- Shows eight colour lamps as eight soft dots on top of a toy robot.
- The lamps stand in a row at 4.6 mm pitch, each in its own 3.4 mm square black cell. The cells' tops form a flat land, 38.1 x 5.8 mm: call it Z = 0. The lamps' board is at Z −4.8.
- The shell above has eight round holes at the same pitch, 3.2 mm at the outside. Its inner face is at least 1.1 mm above the land, and its outer face about 3.2 mm.
- The dots should be level with the shell, with nothing a child can pull out.
- Built by hand, 100,000 robots a year, one row each.

Eight loose lenses would mean 800,000 small pieces a year to place by hand, so I join them into one. A bar 36.8 x 4.8 x 1 mm carries eight round studs. The bar is caught between the cells' land and the shell, so it needs no glue, and it can't pass outward through 3.2 mm holes.

The studs are 2.95 mm across at the tip, which leaves about 0.12 mm a side for all eight to find their holes together. They rise to Z 3.3, level with the shell to about 0.1 mm, and their rims are rounded by 0.4 mm.

The material is a diffusing polycarbonate, which spreads each lamp's light over the whole dot. It is gated in the middle of the bar, out of sight. The price of one piece is that a little light leaks sideways along the bar into the next dot. I keep the bar to 1 mm for that reason.

The part in FreeCAD (millimetres):

```python
"""Indicator lens, drawn where it sits in the robot: Z counts from the floor, so the cells' land, Z = 0 in the brief, is at 49.8 here. The row runs along X at Y = 21."""

import math

import FreeCAD as App
import Part
from FreeCAD import Vector

seam = 27.2  # height of the shell seam above the floor
crown = 26
lamp_y, lamp_count, lamp_pitch, lamp_d, lamp_cell, lens_seat = 21, 8, 4.6, 3, 3.4, 49.8
lamps = [((k - (lamp_count - 1) / 2) * lamp_pitch, lamp_y) for k in range(lamp_count)]


def peg(at, root, tip, d, draft=0.5):
    """A round post along Z, d across at its tip and wider at its root."""
    height = tip - root
    root_r = d / 2 + height * math.tan(math.radians(draft))
    return Part.makeCone(root_r, d / 2, height, Vector(*at, root))


def prism(size, start, end, draft=1):
    """An oblong of the given size, set at height start, drawn to height end and narrowing on the way."""
    height = end - start
    r = size[1] / 2
    end_r = r - height * math.tan(math.radians(draft))
    half = size[0] / 2 - r  # from the middle to the centre of each round end

    profile = Part.makePolygon([
        Vector(-half, -r, start),
        Vector(-half, r, start),
        Vector(-half, end_r, end),
        Vector(-half, -end_r, end),
        Vector(-half, -r, start),
    ])
    middle = Part.Face(profile).extrude(Vector(2 * half, 0, 0))

    round_end = Part.makeCone(r, end_r, height, Vector(0, 0, 0), Vector(0, 0, 1), 180)
    right = round_end.rotated(Vector(0, 0, 0), Vector(0, 0, 1), -90).translated(Vector(half, 0, start))
    left = round_end.rotated(Vector(0, 0, 0), Vector(0, 0, 1), 90).translated(Vector(-half, 0, start))
    return middle.multiFuse([right, left]).removeSplitter()


def make_indicator_lens():
    top = seam + crown - 0.1
    pegs = [peg(at, lens_seat + 1, top, lamp_d - 0.05) for at in lamps]
    base = prism((lamp_count * lamp_pitch, lamp_cell + 1.4), lens_seat, lens_seat + 1)
    base = base.translated(Vector(0, lamp_y, 0))
    lens = base.multiFuse(pegs).removeSplitter()
    rims = [e for e in lens.Edges if abs(e.CenterOfMass.z - top) < 0.01]
    return lens.makeFillet(0.4, rims)


result = make_indicator_lens()
Part.show(result)
```
